- Job: floor of a folding drone's hub. It carries four arms, two leg brackets, a power board and the battery bay.
- Datum: hub centre, X along the skids. Every position repeats in all four quadrants.
- Arm pivots: M3 screws at (31, 32).
- Arm clips: M2.5 screws at (62.1, 49.7), (68.5, 43.3), (27.2, 65.2) and (18.3, 66.7).
- Power board: M3 at (22.5, 22.5). Its battery lead rises through the middle.
- Leg brackets: M3 screws at (0, 30.75) and (0, 49). Upright cheeks 2 mm thick, centred on x = 12, have tabs 12 mm long centred on y = 48.
- Battery bay posts: M3 at (67.5, 28).
- Battery straps up to 40 mm wide pass through near both ends.
- Loads: 102 N down at each arm pivot in flight; 47 N up through each leg on landing.
- Outdoors, damp. 3,000 a year, at low cost and mass.

Everything here lies in one plane, so a flat sheet does the job. I rout it from 2 mm FR4: it does not conduct under the power board, costs less than carbon sheet and needs no tool at 3,000 a year.

The outline is 145 x 143 mm with cut corners. It leaves about 4 mm from the outermost clip screw's centre to the edge.

M2.5 screws get 2.7 mm holes and M3 screws 3.2 mm. The cheek tabs enter slots 2.4 mm wide, which gives 0.4 mm of play on the 2 mm sheet. The slots' straight part is as long as the tab, so their round ends stay clear of its corners.

A 24 mm hole in the middle passes the battery lead. Two strap slots, 6 mm wide and 46 and 70 mm long, lie toward each end. Both accept the 40 mm strap.

CAD program (CadQuery, mm):

```python
"""Lower plate."""

from math import cos, radians, sin
import cadquery as cq

PLATE_T = 2
M25_HOLE, M3_HOLE = 2.7, 3.2
CORNER_R = 1.5  # inside corners that the router leaves
ARM_PIVOT = (31, 32)
ARM_OPEN, ARM_PARKED = 45, 80  # from X
FLIGHT_CLIP_AT, PARKING_CLIP_AT = 34.5, 32  # from the pivot
GAP = 22
CLIP_SCREWS = (9.5, 18.5)  # behind the tube's axis
HUB_X, HUB_Y = 72.5, 71.5
HUB_SIDE_X = 47.5  # where the cut corners begin
EAR_R = 5
LOWER_END_X, LOWER_END_Y = 71, 34
HUB_SLOT_AT = 30.75
KEY_HOLE_Y = 49  # the outer bracket screw, under a key hole in the hub's top plate
STRAP_SLOT_W = 6
STRAP_SLOTS = [(51.5, 70), (40, 46)]  # x, length
LOWER_WINDOW_D = 24  # for the battery lead
BOARD_PITCH = 45  # the 45 x 45 M3 pattern of flight boards
TAB_Y, TAB_L, TAB_PLAY = 48, 12, 0.4
POST_Y = (HUB_SLOT_AT, KEY_HOLE_Y)  # a straight key reaches both screws through the top plate
STANDOFF_AT = (67.5, 28)
QUADRANTS = [(1, 1), (-1, 1), (-1, -1), (1, -1)]


def four(x, y):
    """A point and its mirror images in X and Y."""
    return [(sx * x, sy * y) for sx, sy in QUADRANTS]


def along(origin, angle, ahead, left=0):
    """The point so far ahead of and to the left of origin, looking along angle."""
    c, s = cos(radians(angle)), sin(radians(angle))
    return origin[0] + ahead * c - left * s, origin[1] + ahead * s + left * c


def all_round(quarter):
    """The corners of an outline that is symmetric in X and Y, from those of its first quarter."""
    half = quarter + [(-x, y) for x, y in reversed(quarter)]
    return half + [(-x, -y) for x, y in half]


HUB_CLIP_HOLES = [
    hole
    for back in CLIP_SCREWS
    for spot in (along(ARM_PIVOT, ARM_OPEN, FLIGHT_CLIP_AT, -back), along(ARM_PIVOT, ARM_PARKED, PARKING_CLIP_AT, back))
    for hole in four(*spot)
]
BOARD_HOLES = four(BOARD_PITCH / 2, BOARD_PITCH / 2)
HUB_CORNER = [(HUB_X, HUB_SIDE_X + HUB_Y - HUB_X), (HUB_SIDE_X, HUB_Y)]

step = HUB_X - LOWER_END_X
outline = all_round([(LOWER_END_X, LOWER_END_Y), (HUB_X, LOWER_END_Y + step), *HUB_CORNER])
ear_from_y = (LOWER_END_Y + HUB_CORNER[0][1]) / 2  # between the small corners and the ears
tab_slot = PLATE_T + TAB_PLAY

plate = (
    cq.Workplane("XY")
    .polyline(outline)
    .close()
    .extrude(PLATE_T)
    .edges("|Z")
    .filter(lambda e: abs(e.Center().y) > ear_from_y)
    .fillet(EAR_R)
    .edges("|Z")
    .filter(lambda e: abs(e.Center().y) < ear_from_y)
    .fillet(CORNER_R)
    .faces(">Z")
    .workplane(origin=(0, 0, 0))
    .hole(LOWER_WINDOW_D)
)
for x, length in STRAP_SLOTS:
    plate = plate.pushPoints([(x, 0), (-x, 0)]).slot2D(length, STRAP_SLOT_W, 90).cutThruAll()

result = (
    plate.pushPoints(four((GAP + PLATE_T) / 2, TAB_Y))
    .slot2D(TAB_L + tab_slot, tab_slot, 90)
    .cutThruAll()
    .pushPoints(HUB_CLIP_HOLES)
    .hole(M25_HOLE)
    .pushPoints([*four(*ARM_PIVOT), *BOARD_HOLES, *four(*STANDOFF_AT), *[(0, side * y) for y in POST_Y for side in (1, -1)]])
    .hole(M3_HOLE)
)
```
